This ring carries the screen grid of an ion source at +1,200 V. Heights count forward from its front face, on which the 312 mm grid lies. Inside a 232 mm circle the grid is dished backward, 9.7 mm deep, through the ring's bore.

- Eight M4 × 30 countersunk screws from behind, at radius 145 mm from 0°, pull it forward with 170 N each.
- Sixteen 6 mm ceramic balls, at radius 145 mm every 22.5° from -7.5°, stand on it and press the accelerator grid (-180 V). Their centres must lie 1.33 mm below the face, within 0.03. Creepage over each ball: 3 mm.
- Four 3 mm dowels at -180 V end 0.4 mm above the face, at radius 137 mm from 22.5°.
- Behind, it closes a quartz cup's mouth, 240 to 250 mm across, and takes a spring contact reaching radius 161 mm.
- The beam is 220 mm wide. A contact at -180 V passes at radius 167 mm.
- Two 3 mm jig pins pass at radius 152 mm, at 101.25° and 281.25°.
- Vacuum, plasma, 350 °C. 40 a year.

The grid gap depends on this ring's flatness and on how deep the balls sit. I turn it from 304L plate, relieve it, grind both faces and then drill it. The ball pockets and dowel reliefs are milled to flat floors: the point of a 6.3 mm drill, 1.9 mm long, would break through under the balls.

- **Ball pockets:** 4.33 mm deep, which puts the centres 1.33 mm below the face. At 6.3 mm wide they press the balls without locating them.
- **Recesses:** each pocket widens to 8 mm for its first millimetre. Without that, the steel would reach further up the ball and leave about 2 mm of creepage instead of 3.
- **Thickness:** 6 mm leaves 1.7 mm under the pockets.
- **Dowel reliefs:** 1,380 V over 0.4 mm would be 3.5 kV/mm. Blind holes, 8 mm wide and 3 mm deep, leave 3.4 mm under each dowel and 2.5 mm to the hole's edge.
- **Bore:** 236 mm covers the cup's whole mouth and clears the grid's dish by 2 mm and the beam by 8 mm.
- **Outside:** 324 mm seats the contact and stays 5 mm from the other one.
- **Screws:** they thread into the ring as studs, with their heads sunk. Order them threaded up to the head: a standard ISO 10642 M4 × 30 has thread on only its last 20 mm, and its plain shank would not enter the ring.

The part in FreeCAD (millimetres):

```python
"""Screen support. Z counts forward from its rear face; the front face lies at z = 6."""

import FreeCAD as App
import Part
from FreeCAD import Vector
from math import cos, radians, sin, sqrt

STATIONS = 8  # stack screws
BETWEEN = 180 / STATIONS
GRID_T = 0.5
GRID_GAP = 0.9
STACK_R = 145
JIG_R, JIG_D = 152, 3  # pins of the stacking jig
BALL_D, BALL_PASS_D, BALL_RECESS_H = 6, 8, 1  # the recess shades each grid ball and leaves 3 of creepage over it
PRESS_SLOT_W = 2.5
FREE_POCKET_D = 6.3
DOWELS = 4
DOWEL_R = 137
DOWEL_RELIEF_H = 3
SUPPORT_T = 6
SCREEN_SUPPORT_D = 324
SCREEN_BORE = 236
SINK_D = 9.4
GRID_BALL_RISE = sqrt(BALL_D**2 - PRESS_SLOT_W**2) / 2
BALL_POCKET_H = GRID_BALL_RISE + BALL_D / 2 - GRID_GAP - GRID_T

UP = Vector(0, 0, 1)
DOWN = Vector(0, 0, -1)


def angles(count, start=0):
    return [start + 360 * i / count for i in range(count)]


def circle(radius, count, start=0):
    return [(radius * cos(radians(a)), radius * sin(radians(a))) for a in angles(count, start)]


STACK_SCREWS = circle(STACK_R, STATIONS)
ACCEL_BALLS = circle(STACK_R, 2 * STATIONS, -BETWEEN / 3)
GRID_DOWELS = circle(DOWEL_R, DOWELS, BETWEEN)
JIG_PINS = circle(JIG_R, 2, 90 + BETWEEN / 2)


def level(points, z):
    return [Vector(x, y, z) for x, y in points]


def ring(outside, bore, height):
    return Part.makeCylinder(outside / 2, height).cut(Part.makeCylinder(bore / 2, height))


support = ring(SCREEN_SUPPORT_D, SCREEN_BORE, SUPPORT_T)
for p in level(JIG_PINS, 0):
    support = support.cut(Part.makeCylinder(JIG_D / 2, SUPPORT_T, p, UP))
for p in level(STACK_SCREWS, 0):
    support = support.cut(Part.makeCylinder(4 / 2, SUPPORT_T, p, UP))  # M4; the screws stand fast as studs
    support = support.cut(Part.makeCone(SINK_D / 2, 4 / 2, (SINK_D - 4) / 2, p, UP))
for p in level(GRID_DOWELS, SUPPORT_T):
    support = support.cut(Part.makeCylinder(BALL_PASS_D / 2, DOWEL_RELIEF_H, p, DOWN))
for p in level(ACCEL_BALLS, SUPPORT_T):
    support = support.cut(Part.makeCylinder(FREE_POCKET_D / 2, BALL_POCKET_H, p, DOWN))
    support = support.cut(Part.makeCylinder(BALL_PASS_D / 2, BALL_RECESS_H, p, DOWN))

result = support
Part.show(result)
```
